- Fixes the eight spring contacts of one RJ45 port and holds them in the jack's body.
- Contacts: 0.5 wide, 0.4 thick, at 1.02 pitch. They enter from the front at three heights, 1.75, 2.2 and 2.65 (middle of the metal). They leave downward in three rows, 14.8, 16.2 and 17.6 back. Contacts 1 and 2, 4 and 5, 7 and 8 cross over before they enter: seen from the front, from right to left, the heights are 1.75, 2.65, 2.2, 1.75, 2.65, 2.2, 1.75 and 2.65.
- Heights count from the board's top, depths from the jack's face; mm.
- Seat in the jack's body, open to the rear: 9.5 wide at the rear and 9.38 at the front, at least 4 high, from 12.5 to 19.4 back. Its two side grooves are 11.4 apart over their floors and 1.6 high, centred at 2.2.
- The board lies directly below.
- A plug presses each contact down with up to 1.5 N, about 8 back. Soldering heat reaches the part through the tails.
- Moulds open in one line.
- 320,000 a year.

Eight thin contacts pushed one by one into plastic could each sit a little differently, and their spring force depends on where they are fixed. So I mould the carrier round all eight at once. Glass-filled flame-retardant PBT stands the heat of soldering.

- **Block.** 9.2 wide, 4 high and 6.9 long. It has 0.15 play at each side at the seat's rear and 0.09 at its front, and plastic stays above and below all three contact heights.
- **Rails.** They stand 0.9 out from each side, at the middle contact height. Two barbs on each make them 11.5 wide in the 11.4 grooves. The barbs rise gently from the front and drop sharply behind, so the carrier pushes in and resists coming out. The rails are 1.5 high in grooves of 1.6, which leaves 0.05 above and below: at the grooves' full 1.6 they would have no play in height and could jam.
- **Load.** Eight contacts at 1.5 N press with 12 N, 4.5 ahead of the block: 54 N mm. The board below and the grooves take this tilt.
- **Mould.** The tails point straight down, along the line in which the mould opens.

The model, in FreeCAD:

```python
"""Contact carrier."""

import math

import FreeCAD as App
import Part
from FreeCAD import Vector

BOARD_T = 1.6
TAIL_END = -BOARD_T - 1.5  # where all solder tails end
PIN_PITCH = 1.02
PIN_XS = {pin: (4.5 - pin) * PIN_PITCH for pin in range(1, 9)}
JACK_D = 19.4
CONTACT_W, CONTACT_T, CONTACT_R = 0.5, 0.4, 1.2
SHORT, STRAIGHT, LONG = (PIN_PITCH, 1.75, 14.8), (0, 2.2, 16.2), (-PIN_PITCH, 2.65, 17.6)  # step to the side, height of the leg, row of the tail
CONTACTS = {"Short contact": ((2, 5, 8), SHORT), "Straight contact": ((3, 6), STRAIGHT), "Long contact": ((1, 4, 7), LONG)}
CARRIER_W, CARRIER_H, CARRIER_Y = 9.2, 4, 12.5
GROOVE_W, RAIL_H, RAIL_Z = 11.4, 1.5, STRAIGHT[1]  # the grooves are 1.6 high, which leaves the rails 0.05 above and below
BITE = 0.1  # over their barbs, the rails are this much wider than the grooves


def mirrored(half):
    """A whole outline from its right half."""
    return [*half, *[(-x, *rest) for x, *rest in reversed(half)]]


def make_tail(x, leg_z, row_y):
    """The knee and tail of a contact, from the carrier's front face on."""
    bend = CONTACT_R + CONTACT_T / 2
    x0 = x - CONTACT_W / 2
    center = Vector(x0, row_y - bend, leg_z - bend)
    diagonal = Vector(0, math.sqrt(0.5), math.sqrt(0.5))
    outer_r = CONTACT_R + CONTACT_T

    top_front = Vector(x0, CARRIER_Y, leg_z + CONTACT_T / 2)
    outer_start = center + Vector(0, 0, outer_r)
    outer_end = center + Vector(0, outer_r, 0)
    back_end = Vector(x0, row_y + CONTACT_T / 2, TAIL_END)
    front_end = Vector(x0, row_y - CONTACT_T / 2, TAIL_END)
    inner_start = center + Vector(0, CONTACT_R, 0)
    inner_end = center + Vector(0, 0, CONTACT_R)
    bottom_front = Vector(x0, CARRIER_Y, leg_z - CONTACT_T / 2)

    outline = [
        Part.LineSegment(top_front, outer_start),
        Part.Arc(outer_start, center + diagonal * outer_r, outer_end),
        Part.LineSegment(outer_end, back_end),
        Part.LineSegment(back_end, front_end),
        Part.LineSegment(front_end, inner_start),
        Part.Arc(inner_start, center + diagonal * CONTACT_R, inner_end),
        Part.LineSegment(inner_end, bottom_front),
        Part.LineSegment(bottom_front, top_front),
    ]
    wire = Part.Wire([curve.toShape() for curve in outline])
    return Part.Face(wire).extrude(Vector(CONTACT_W, 0, 0))


carrier = Part.makeBox(CARRIER_W, JACK_D - CARRIER_Y, CARRIER_H, Vector(-CARRIER_W / 2, CARRIER_Y, 0))

# barbed rails for the housing's grooves
outline = mirrored([((GROOVE_W + side * BITE) / 2, CARRIER_Y + y) for side, y in ((-4, 0), (1, 2), (1, 2.5), (-4, 2.6), (1, 4.5), (1, 5), (-4, 5.1), (-4, JACK_D - CARRIER_Y))])
points = [Vector(x, y, RAIL_Z - RAIL_H / 2) for x, y in outline]
rails = Part.Face(Part.makePolygon(points + points[:1])).extrude(Vector(0, 0, RAIL_H))
carrier = carrier.fuse(rails).removeSplitter()

for pins, (step, leg_z, row_y) in CONTACTS.values():
    for pin in pins:
        carrier = carrier.cut(make_tail(PIN_XS[pin] + step, leg_z, row_y))

result = carrier.removeSplitter()
Part.show(result)
```
